Inside each fork of a 2,000 kg pallet truck, this arm swings down by about 58° to press a load roller to the floor and lift the fork. Take the pivot as datum, with y toward the fork tip and z up, fork lowered. Two 22 mm pins enter from the sides there. A push rod's eye, 42 mm wide and 31.8 in diameter, sits on a 20 mm pin at (-1, 27.5), and the roller, 74 × 110, on a 20 mm axle at (114, -3). The roller brings up to 12.9 kN and the rod 51 kN. The fork's inner faces are 115.5 mm apart as far as y = 50 and 147.3 beyond; shims of 1.5 mm go on both sides at the pivot. The fork's top, a 6.35 mm plate, lies 45 mm above the pivot; a window in it, at least 102 mm wide from y = -24 to 40, lets the rod's end of the arm rise into it. M6 set screws lock all pins, in grooves 6.4 mm wide that run round them. 600 a year.

The arm is a fork at both ends with bosses on three axes, which would take much milling or many welds. At 600 a year a wax tool pays, so it is investment cast in steel. The bores are reamed in one jig, which keeps them parallel, and the set screw holes are tapped.

At the pivot it is 112.2 mm wide, which leaves room for the shims. Past the narrow part of the fork it widens to 144, so that 14 mm cheeks fit beside the roller. Cast pads, 2 mm high, face only the bearings' inner rings.

The rod's slot is 44 mm wide, between ears of 22 mm. The pin's groove takes 6.4 mm of each and its end chamfer 1 mm, so each bears 51 kN / (2 × 14.6 × 20) = 87 MPa. The boss there has a radius of only 15.5 mm, because its top must stay under the fork's: 27.5 + 15.5 = 43 of 45 mm.

CAD program (CadQuery, mm):

```python
"""Roller arm."""

from math import acos, atan2, cos, hypot, sin

import cadquery as cq

ARM_PIVOT, ARM_ROLLER, ARM_PIN = (736, 40), (850, 37), (735, 67.5)
PIN_D = 20
STUB_D = 22
ARM_HALF, ARM_WIDE, ARM_FLARE, ARM_EAR, ARM_SLOT, ARM_FORK = 56.1, 72, (54, 68), 44, 22, 57.8
ARM_PAD = (28, 2)  # cast thrust faces for the bearings' inner rings
ARM_PIVOT_R, ARM_ROLLER_R, ARM_PIN_R = 20, 24, 15.5
LOCK_X = (36, 34, 64.5)
ROLLER_D = 74
SIDES = (-1, 1)


def symmetric(half):
    """The points of one half, followed by their mirror images."""
    return half + [(-x, y) for x, y in reversed(half)]


def rounded_hull(half_width, *circles):
    """A plate across the arm, drawn tight round circles (y, z, radius), listed anticlockwise."""
    spans = []
    for a, b in zip(circles, circles[1:] + circles[:1]):
        way = atan2(b[1] - a[1], b[0] - a[0]) - acos((a[2] - b[2]) / hypot(b[0] - a[0], b[1] - a[1]))
        spans.append([(c[0] + c[2] * cos(way), c[1] + c[2] * sin(way)) for c in (a, b)])
    profile = cq.Workplane("YZ", origin=(-half_width, 0, 0)).moveTo(*spans[0][0])
    for span, following in zip(spans, spans[1:] + spans[:1]):
        profile = profile.lineTo(*span[1]).tangentArcPoint(following[0], relative=False)
    return profile.close().extrude(2 * half_width)


def rod(x, centre, diameter, length):
    """A cylinder along +x, or along -x if the length is negative."""
    return cq.Workplane("YZ", origin=(x, *centre)).circle(diameter / 2).extrude(length)


def about(point, origin):
    return point[0] - origin[0], point[1] - origin[1]


ARM_ROLLER_AT, ARM_PIN_AT = about(ARM_ROLLER, ARM_PIVOT), about(ARM_PIN, ARM_PIVOT)
ARM_PINS = [(ARM_PIN_AT, PIN_D, ARM_PIN_R), ((0, 0), STUB_D, ARM_PIVOT_R), (ARM_ROLLER_AT, PIN_D, ARM_ROLLER_R)]  # rod pin, stub pins, axle: place, diameter, the boss's radius
ARM_LOCKS = [  # each set screw: the pin's centre under it, the plane it stands on and the boss's radius
    ((s * x, *centre), plane, boss) for x, plane, (centre, _, boss) in zip(LOCK_X, ("XY", "YX", "ZX"), ARM_PINS) for s in SIDES
]


def roller_arm_casting():
    arm = rounded_hull(ARM_WIDE, (0, 0, ARM_PIVOT_R), (*ARM_ROLLER_AT, ARM_ROLLER_R))

    # it widens past the narrow part of the fork
    arm = arm.intersect(
        cq.Workplane("XY", origin=(0, 0, -40))
        .polyline(symmetric([(ARM_HALF, -30), (ARM_HALF, ARM_FLARE[0]), (ARM_WIDE, ARM_FLARE[1]), (ARM_WIDE, 150)]))
        .close()
        .extrude(80)
    )

    # ears for the push rod
    ears = rounded_hull(ARM_EAR, (0, 0, ARM_PIVOT_R), (52, 6, 9), (50, 22, 9), (*ARM_PIN_AT, ARM_PIN_R))
    toe = (
        cq.Workplane("YZ", origin=(-ARM_EAR, 0, 0))
        .polyline([(55, 10), (72, 10), (72, 19), (59, 20.5), (58, 26)])
        .close()
        .extrude(2 * ARM_EAR)
        .edges(cq.selectors.NearestToPointSelector((0, 59, 20.5)))
        .fillet(3)
    )
    arm = arm.union(ears.union(toe))

    # room for the reamer and the rod pin
    for s in SIDES:
        arm = arm.cut(rod(s * ARM_EAR, ARM_PIN_AT, PIN_D + 1, s * (ARM_HALF - ARM_EAR)))

    for y, width, length in ((-26, 2 * ARM_SLOT, 110), (ARM_ROLLER_AT[0], 2 * ARM_FORK, ROLLER_D + 10)):
        arm = arm.cut(
            cq.Workplane("XY", origin=(0, y, -30)).rect(width, length).extrude(80).edges("|Z").fillet(4)
        )

    for s in SIDES:
        arm = arm.union(rod(s * ARM_FORK, ARM_ROLLER_AT, ARM_PAD[0], -s * ARM_PAD[1]))
    return (
        arm.edges("%CIRCLE")
        .filter(lambda e: abs(2 * e.radius() - ARM_PAD[0]) < 0.01 and abs(e.Center().x) > ARM_FORK - 0.01)
        .fillet(1)
    )


arm = roller_arm_casting()
for centre, diameter, _ in ARM_PINS:
    arm = arm.cut(rod(-ARM_WIDE, centre, diameter, 2 * ARM_WIDE))
for centre, plane, boss in ARM_LOCKS:
    arm = arm.cut(cq.Workplane(plane, origin=centre).circle(3).extrude(boss + 1))

result = arm
```
